Customers bolt their grippers to this flange, the outermost piece of a robot arm. Its front must follow ISO 9409-1-63-4-M6: rim 80 mm, recess 40 mm, four M6 on a 63 mm circle and a 6 mm pin hole. The front lies 9 mm beyond the adapter behind it, which is 73 mm across and has six M5 threads on the same circle at 0, 67.5, 157.5, 202.5, 247.5 and 292.5°, and a 4 mm dowel at 22.5°. Peak torque is 18 N m, with a 3 kg tool whose centre is 50 mm out. Tools are changed often, in coolant splash. Make 150 a year.

Frequent tool changes wear threads and faces, and coolant attacks them, so the flange is stainless 303: it turns well and needs only passivating.

The rim reaches 2 mm back over the adapter, which centres the flange. The front recess is 6 mm deep and leaves a closed 3 mm web, so splash can't get through the middle.

Everything shares the 63 mm circle. With the M6 threads at 45° and the pin hole at 270°, neighbouring holes are at least 22.5° apart, or 12.3 mm. A 9.5 mm head seat beside an M6 thread then still leaves 4.5 mm of steel. The seats are 5.2 mm deep, so the M5 heads lie 0.2 mm below the face and tools sit flat.

At 112.5° an M5 thread takes a jacking screw that pushes the flange off its close fit.

The model, in OpenSCAD:

```openscad
/* Tool flange. Its front looks toward +z at z = 35 and the adapter's face lies at z = 26; z = 0 is the seat of the reducer behind them. */

$fn = 96;
eps = 0.01;

FLANGE_OUT = 80;  // wrist centre to the tool face
CLEAR_5 = 5.5;  // ISO 273 medium
SPIGOT = 2;
RETAINED = 0.03;
LEAD_IN = 0.4;

// ISO 8734: diameter, length; one clocks the flange on the adapter, half its length in each
DOWEL = 4;
DOWEL_LONG = 10;

OUT_Z = 19;  // output face of the gear
FLOOR = 7;
J6_SEAT = 45;

TOOL_FACE = FLANGE_OUT - J6_SEAT;
TOOL_BACK = OUT_Z + FLOOR;
TOOL_RIM = 80;
TOOL_PCD = 63;
TOOL_RECESS = [40, 6];  // diameter, depth
ADAPTER_D = 73;
TOOL_SCREWS = [0, 67.5, 157.5, 202.5, 247.5, 292.5];
TOOL_DOWEL = [22.5];

// Puts children on the tool's pitch circle.
module polar(angles) {
    for (a = angles)
        rotate([0, 0, a])
            translate([TOOL_PCD / 2, 0, 0])
                children();
}

// A hole from the tool face down.
module hole(d, depth) {
    translate([0, 0, TOOL_FACE - depth])
        cylinder(d = d, h = depth + eps);
}

// A hole from the tool face through to the adapter's face.
module through_hole(d) {
    hole(d, TOOL_FACE - TOOL_BACK + eps);
}

// For a clocking dowel, blind from the adapter's face up.
module dowel_hole() {
    depth = DOWEL_LONG / 2 + 0.5;
    translate([0, 0, TOOL_BACK - eps]) {
        cylinder(d = DOWEL + RETAINED, h = depth + eps);
        cylinder(d = DOWEL - 0.2, h = depth + 0.6 + eps);
    }
}

// A turned blank with a lead-in on each square outer corner.
module turned() {
    low = TOOL_BACK - SPIGOT;
    rim = TOOL_RIM / 2;
    seat = ADAPTER_D / 2;
    recess = TOOL_RECESS[0] / 2;

    rotate_extrude($fn = 192)
        polygon([
            // outside
            [rim - LEAD_IN, low],
            [rim, low + LEAD_IN],
            [rim, TOOL_FACE - LEAD_IN],
            [rim - LEAD_IN, TOOL_FACE],
            // recess in the tool face
            [recess + LEAD_IN, TOOL_FACE],
            [recess, TOOL_FACE - LEAD_IN],
            [recess, TOOL_FACE - TOOL_RECESS[1]],
            [0, TOOL_FACE - TOOL_RECESS[1]],
            // seat of the adapter
            [0, TOOL_BACK],
            [seat, TOOL_BACK],
            [seat, low + LEAD_IN],
            [seat + LEAD_IN, low]
        ]);
}

difference() {
    turned();

    // tool screws
    polar([45, 135, 225, 315]) through_hole(6);

    // tool pin
    polar([270]) through_hole(6);

    // jacking thread
    polar([112.5]) through_hole(5);

    // dowel
    polar(TOOL_DOWEL) dowel_hole();

    // screw seats and screws
    polar(TOOL_SCREWS) {
        hole(9.5, 5.2);
        through_hole(CLEAR_5);
    }
}
```
